When a drone's wing carriage has slid to its rear position, something must stop it from bouncing forward again.
- The carriage and wings, 1.25 kg, arrive at about 0.4 m/s.
- The part sits on a flat metal bar with two M3 threads, 12 mm apart. Their line is the datum; the bar's front face is 5 mm ahead of it.
- The carriage has a tooth 10 mm wide and 8 mm long that stands 2 mm above the bar's top. Its rear edge is ramped. Parked, it lies 20 to 28 mm ahead of the datum.
- Rubber buffers let the tooth overrun aft; allow 6 mm for it.
- It must engage unaided, and release when a screwdriver from the side lifts it 31 mm ahead of the datum.
- Sea air. 200 a year.

A single flat leaf can be spring, latch and release lever at once. I cut it by laser from spring-hard 301 strip, 0.3 mm thick, with no bends. It is 39.8 mm long and 23 mm wide.

The tooth's ramp lifts the leaf's front bar, and the tooth then drops into a window of 15 × 13 mm. The bar's edge lies 0.8 mm ahead of the parked tooth. Behind the tooth 6.2 mm stay free for the buffers. When the carriage pulls forward, the two 5 mm strips beside the window are in tension, so the thin leaf can't buckle.

Lifting the front bar 2 mm bends the leaf most at the rear end of the window, where only the two 5 mm strips are left. Reckoned as clamped at the support's front face, 23.8 mm from the front bar's edge, the leaf needs 185,000 × 0.3³ × 2 / (4 × (15³ / 10 + (23.8³ - 15³) / 23)) = 3.2 N. The strips then see 6 × 3.2 × 15 / (10 × 0.3²) = 320 MPa, which spring-hard strip takes easily. The screw heads really hold the leaf a little further back, which eases the bend. The front bar is 6 mm wide, enough for a screwdriver to get under.

CAD program (CadQuery, mm):

```python
"""Carriage catch. A leaf on the flat metal bar, which the names below call a bridge: the carriage's tooth lifts it and is caught in its window, which leaves room for the buffers' stroke."""

import cadquery as cq

CLEAR = {2: 2.4, 2.5: 2.9, 3: 3.4, 4: 4.5}
FRONT_X = 250
BARREL_R = 16
TRAVEL = 80
SLIDER_X = (17, 46)
BUFFER_T = 7
BRIDGE_T = 10
STOP_L = 10
BRIDGE_XS = (FRONT_X - BARREL_R - TRAVEL - STOP_L - BRIDGE_T / 2, FRONT_X + SLIDER_X[1] + BUFFER_T + BRIDGE_T / 2)
TOOTH_X = (30, 38)
TOOTH_HALF = 5
CATCH_T = 0.3
CATCH_HALF = 11.5
CATCH_BAR = 6
CATCH_PLAY = 0.8
CATCH_SCREW_Y = 6
CATCH_EDGE = FRONT_X + TOOTH_X[0] - CATCH_PLAY - BRIDGE_XS[1]

window = (
    cq.Workplane("XY")
    .box(TOOTH_X[1] - TOOTH_X[0] + BUFFER_T, 2 * TOOTH_HALF + 3, CATCH_T, centered=(False, True, False))
    .edges("|Z")
    .fillet(0.8)
    .translate((CATCH_EDGE, 0, 0))
)

catch = (
    cq.Workplane("XY")
    .box(BRIDGE_T / 2 - CATCH_EDGE + CATCH_BAR, 2 * CATCH_HALF, CATCH_T, centered=(False, True, False))
    .edges("|Z")
    .fillet(2)
    .translate((CATCH_EDGE - CATCH_BAR, 0, 0))
    .cut(window)
    .faces(">Z")
    .workplane(origin=(0, 0, 0))
    .pushPoints([(0, -CATCH_SCREW_Y), (0, CATCH_SCREW_Y)])
    .hole(CLEAR[3])
)

result = catch
```
